The tread of a 40 g cat toy's driven wheel has to grip hard floors and mat edges, stay quiet, and glow when an LED lights the hub beneath it. The wheel rolls at 26 mm diameter and may be 14 mm wide. Measured from the wheel's inner face, the clear PP hub is 18.8 mm across at 0 and 18.5 mm at 7.4 mm. It then domes in to a 6.2 mm nose that runs from 11.6 to 13.9 mm. Eight flutes, about 0.5 mm deep, run along its rim from 2 mm outward. Drive torque peaks at 7.8 mN m, and climbing a 2 mm edge needs a friction of 0.63. Falls from a table land on the tread. Production is 200,000 a year.

Grip and light together ask for a soft, translucent material, so I use TPE. It is injection moulded straight over the hub, because it bonds to PP. That saves fitting a loose ring by hand 200,000 times a year. The TPE also fills the hub's eight flutes, so the torque is keyed as well as bonded.

The crown lies 7 mm from the inner face, at the full 13 mm radius. There the rubber is about 3.7 mm thick, which cushions a fall. From the crown the outside curves over the dome and ends flush at the hub's nose, still 2.3 mm thick. The mould parts at the crown, its widest line, so both halves draw freely.

The inner face is a flat ring out to 10.3 mm radius, which gives the gate a place off the tread. The tread itself stays smooth.

CAD program (build123d, mm):

```python
"""Tyre."""

from functools import cache
from build123d import *

WHEEL_R = 13
WHEEL_W = 14
TREAD_Z = 7  # crown of the tread, from the inner face
RIM_R = 9.4
HEEL_R = 10.3  # the tyre's flat inner face ends here
RIM_H = 7.4
WEB_Z = 11.6  # outer face of the hub's web
NOSE_R = 3.1
HUB_FLUTES = 8


@cache
def hub_envelope():
    """The hub as the tyre meets it: rim, domed web, nose, and the flutes that key it."""
    nose_z = WHEEL_W - 0.1
    with BuildPart() as hub:
        with BuildSketch(Plane.XZ):
            with BuildLine():
                Polyline((NOSE_R + 0.05, WEB_Z), (NOSE_R, nose_z), (0, nose_z), (0, 0), (RIM_R, 0), (RIM_R - 0.15, RIM_H))
                Bezier((RIM_R - 0.15, RIM_H), (RIM_R - 0.2, RIM_H + 2), (NOSE_R + 3, WEB_Z - 0.4), (NOSE_R + 0.05, WEB_Z))
            make_face()
        revolve()
        with BuildSketch(Plane.XY.offset(WEB_Z)):
            with PolarLocations(RIM_R + 0.3, HUB_FLUTES):
                Circle(1)
        extrude(amount=2 - WEB_Z, taper=1, mode=Mode.SUBTRACT)
    return hub.part


@cache
def wheel_envelope():
    heel, nose = (HEEL_R, 0), (NOSE_R, WHEEL_W - 0.1)
    with BuildPart() as wheel:
        with BuildSketch(Plane.XZ):
            with BuildLine():
                Bezier(heel, (11.4, 0.3), (WHEEL_R, 2.8), (WHEEL_R, TREAD_Z))
                Bezier((WHEEL_R, TREAD_Z), (WHEEL_R, 11.4), (5.8, WHEEL_W + 0.1), nose)
                Polyline(nose, (0, nose[1]), (0, 0), heel)
            make_face()
        revolve()
    return wheel.part


with BuildPart() as tyre:
    add(wheel_envelope())
    add(hub_envelope(), mode=Mode.SUBTRACT)

result = tyre.part
```
